A micro servo needs its output: driven by the train, read by a sensor below, and carrying a lever on top. Z is from the gear beneath it (mm).

- Driver: 8 teeth, module 0.3, 20°, shift +0.2, tip Ø3.15, Z -0.2 to 2.95, 4.2 away, backlash 0.01.
- Case: roof at Z 3.0, room radius 3.4; bearing bore Ø4.88 up to Z 4.85. A groove in the roof, radius 3.3, up to Z 3.85, spans 230° opposite the driver. The output must stop in it 100° each side of centre.
- Sensor shaft: Ø1.3, tip at Z 2.75, flat 0.4 from the axis from Z 1.35 up. No lost motion, but a push must not be passed to it.
- Lever: socket 2.4 deep, Ø4.76, 20 rounded serrations 0.2 deep; its 1.7 mm screw enters 3.4.
- Loads: 0.05 N·m; 50 N down.
- 200,000 a year.

One moulding does all of it, since any joint between wheel, stop and lever would add play. The tooth force is 50 / 3.0 = 16.7 N, which I spread over a 2.9 mm face. Acetal bears the estimated 43 MPa and slides well in a plain bore.

The wheel is pitched for 20 teeth; the lug fills the gaps opposite the driver, which never mesh. Above it a 4.83 mm journal runs in the case with 0.05 mm of play. A lug 30° wide on the wheel stands 0.85 mm up into the groove, and 230° less 30° gives 100° each way.

The shaft's bore is round at first, then a short ramp leads to a flat set 0.03 mm tight. This grips without lost motion yet slides under a firm push. The bore runs 0.3 mm past the shaft's tip, so the push lands on the gear below.

The serration is 2.8 mm long, which keeps the lever off the case, and has a chamfered tip. A 1.35 mm pilot, 4 mm deep, takes the screw.

CAD program (CadQuery, mm):

```python
"""Output gear, drawn up from the wheel's underside, which is 0.05 mm above the brief's Z 0.

RING_TOP, SHAFT_TIP and the other heights in the servo count from the case's bottom, 15.65 mm below Z 0.
"""

from math import acos, cos, degrees, hypot, radians, sin, sqrt, tan
import cadquery as cq

RING_TOP = 20.5
SHAFT_TIP = 23.3
SLIP = 0.03  # how far the ramp in the bore is inset
PUSH = 0.03  # on the potentiometer's flat: no lost motion, yet a firm push slides the output gear along it
LEAD_IN = 0.15  # half the height of the ramp in the bore
STAGES = [
    (9, 22, 0.2, 0.4, 2.32, 4.64, 0.6, 0.04),
    (8, 32, 0.2, 0.5, 2.14, 6.6, 0.6, 0.03),
    (9, 33, 0.2, 0.4, 2.34, 6.8, 1, 0.02),
    (8, 20, 0.3, 0.3, 3.17, 6.3, 1.6, 0.02),
    (8, 20, 0.3, 0.2, 3.15, 6.32, 2.9, 0.01),
]
PINION_TEETH, WHEEL_TEETH, MODULE, SHIFT, PINION_TIP_D, WHEEL_TIP_D, FACE, BACKLASH = zip(*STAGES)
CENTRES = [module * (pinion + wheel) / 2 for pinion, wheel, module, *_ in STAGES]
PRESSURE_ANGLE = 20
TIP_CLEARANCE = 0.25  # in modules
GATES, GATE_INSET, GATE_WELL_D, GATE_WELL = 3, 1.1, 0.7, 0.2  # wells for the gate stubs, so far inside each wheel's tips
LOW_WHEEL_Z, WHEEL_GAP = 11.75, 0.25
WHEEL_Z = [LOW_WHEEL_Z + FACE[1] + WHEEL_GAP] + [LOW_WHEEL_Z + sum(FACE[1:n]) + (n - 1) * WHEEL_GAP for n in range(1, len(STAGES))]
PIN_CHAMFER = 0.1
SPLINE_D, TIP_CHAMFER = 4.8, 0.3
SPLINE_TEETH, SPLINE_DEPTH = 20, 0.2
JOURNAL_D = 4.83
HORN_PILOT_D, HORN_PILOT_DEPTH = 1.35, 4
LUG_R, LUG_H, LUG_ANGLE = 3.25, 0.85, 30
FLAT_BORE_Z, FLAT_BORE_SPARE = 17.3, 0.3  # the bore ends clear of the shaft's tip and of the flat's end
HORN_SCREW_D = 1.7
POT_SHAFT_D, POT_SHAFT_FLAT, POT_SHAFT_TOP = 1.3, 0.4, 18.4


def polar(radius, angle):
    return radius * cos(radians(angle)), radius * sin(radians(angle))


def half_tooth(stage, teeth, shift, r):
    """Half the angle that an involute tooth fills at radius r."""
    pitch_r, pressure = teeth * MODULE[stage] / 2, radians(PRESSURE_ANGLE)
    thickness = MODULE[stage] * (radians(90) + 2 * shift * tan(pressure)) - BACKLASH[stage] / 2
    roll = acos(pitch_r * cos(pressure) / r)
    return degrees(thickness / (2 * pitch_r) + tan(pressure) - pressure - tan(roll) + roll)


def tooth_plan(stage, teeth, shift, tip_r, mate_teeth, mate_r):
    """Involute spur gear with one tooth on +X; under the working flank it follows the path of the mate's tip, and ends in a round root."""
    centres, pressure, step, ratio = CENTRES[stage], radians(PRESSURE_ANGLE), 360 / teeth, mate_teeth / teeth
    base_r = teeth * MODULE[stage] / 2 * cos(pressure)
    start_r = hypot(base_r, centres * sin(pressure) - sqrt(mate_r ** 2 - (base_r * ratio) ** 2))
    deep_r = centres - mate_r
    root_r = deep_r - TIP_CLEARANCE * MODULE[stage]

    def root_point(share):
        r = deep_r + share * (start_r - deep_r)
        here, there = (acos((centres ** 2 + a ** 2 - b ** 2) / (2 * centres * a)) for a, b in ((r, mate_r), (mate_r, r)))
        swept = degrees(abs(here - there * ratio) + BACKLASH[stage] / (2 * r)) + ratio * half_tooth(stage, mate_teeth, -shift, mate_r)
        return r, step / 2 - swept

    flank = [start_r + (tip_r - start_r) * (n / 4) ** 2 for n in range(5)]
    points = [root_point(0.3), root_point(0.6), *[(r, half_tooth(stage, teeth, shift, r)) for r in flank]]
    foot_r, foot = points[0]
    plan = cq.Workplane("XY").moveTo(*polar(foot_r, -foot))
    for at in (k * step for k in range(teeth)):
        rise = [polar(r, at - angle) for r, angle in points]
        fall = [polar(r, at + angle) for r, angle in reversed(points)]
        path = [*rise, polar(tip_r, at), *fall, polar(root_r, at + step / 2), polar(foot_r, at + step - foot)]
        for middle, end in zip(path[1::2], path[2::2]):
            plan = plan.threePointArc(middle, end)
    return plan.close()


def wheel_plan(stage):
    return tooth_plan(stage, WHEEL_TEETH[stage], -SHIFT[stage], WHEEL_TIP_D[stage] / 2, PINION_TEETH[stage], PINION_TIP_D[stage] / 2)


def gate_spots(stage):
    """Where a wheel is gated: in a ring outside the face that it runs on."""
    return [polar(WHEEL_TIP_D[stage] / 2 - GATE_INSET, 360 * k / GATES) for k in range(GATES)]


def spline_plan():
    """The output's rounded serration."""
    step, tip_r = 360 / SPLINE_TEETH, SPLINE_D / 2
    flank_r, root_r = tip_r - SPLINE_DEPTH / 2, tip_r - SPLINE_DEPTH
    plan = cq.Workplane("XY").moveTo(*polar(flank_r, -step / 4))
    for k in range(2 * SPLINE_TEETH):
        at = k * step / 2
        plan = plan.threePointArc(polar(root_r if k % 2 else tip_r, at), polar(flank_r, at + step / 4))
    return plan.close()


def flatted_plan(diameter, flat):
    """A circle with one flat on +X."""
    half = sqrt((diameter / 2) ** 2 - flat ** 2)
    return cq.Workplane("XY").moveTo(flat, -half).threePointArc((-diameter / 2, 0), (flat, half)).close()


def sector_plan(radius, angle):
    """A sector centred on -X, away from the mesh."""
    return (
        cq.Workplane("XY")
        .lineTo(*polar(radius, 180 - angle / 2))
        .threePointArc((-radius, 0), polar(radius, 180 + angle / 2))
        .close()
    )


spline_z, tip = RING_TOP - WHEEL_Z[4], SHAFT_TIP - WHEEL_Z[4]
edge = SPLINE_D / 2 - TIP_CHAMFER
tip_chamfer = (
    cq.Workplane("XZ")
    .polyline([(edge, tip), (edge + 2 * TIP_CHAMFER, tip - 2 * TIP_CHAMFER), (edge + 2 * TIP_CHAMFER, tip)])
    .close()
    .revolve(360, (0, 0, 0), (0, 1, 0))
)
gear = spline_plan().extrude(tip - spline_z).translate((0, 0, spline_z)).cut(tip_chamfer)
gear = gear.union(cq.Workplane("XY").circle(JOURNAL_D / 2).extrude(spline_z))

# Wheel, stop lug and gate wells
gear = (
    gear.union(wheel_plan(4).extrude(FACE[4]))
    .union(sector_plan(LUG_R, LUG_ANGLE).extrude(FACE[4] + LUG_H))
    .cut(cq.Workplane("XY").pushPoints(gate_spots(4)).circle(GATE_WELL_D / 2).extrude(GATE_WELL))
)

# Bore for the potentiometer's shaft: round where the shaft bends most, then a ramp to the flat; nothing in it takes a push
flat_z = FLAT_BORE_Z - WHEEL_Z[4]
flat_bore = flatted_plan(POT_SHAFT_D, POT_SHAFT_FLAT - PUSH).extrude(POT_SHAFT_TOP + FLAT_BORE_SPARE - FLAT_BORE_Z)
gear = (
    gear.cut(cq.Workplane("XY").circle(POT_SHAFT_D / 2).extrude(flat_z))
    .cut(cq.Solid.makeCone(POT_SHAFT_D / 2 + PIN_CHAMFER, POT_SHAFT_D / 2, PIN_CHAMFER))
    .cut(flat_bore.translate((0, 0, flat_z)))
    .cut(cq.Solid.makeCone(POT_SHAFT_D / 2 - SLIP, POT_SHAFT_FLAT - PUSH - SLIP, 2 * LEAD_IN, pnt=cq.Vector(0, 0, flat_z)))
)
gear = gear.faces(">Z").workplane(origin=(0, 0, tip)).cskHole(HORN_PILOT_D, HORN_SCREW_D, 90, HORN_PILOT_DEPTH)

result = gear
```
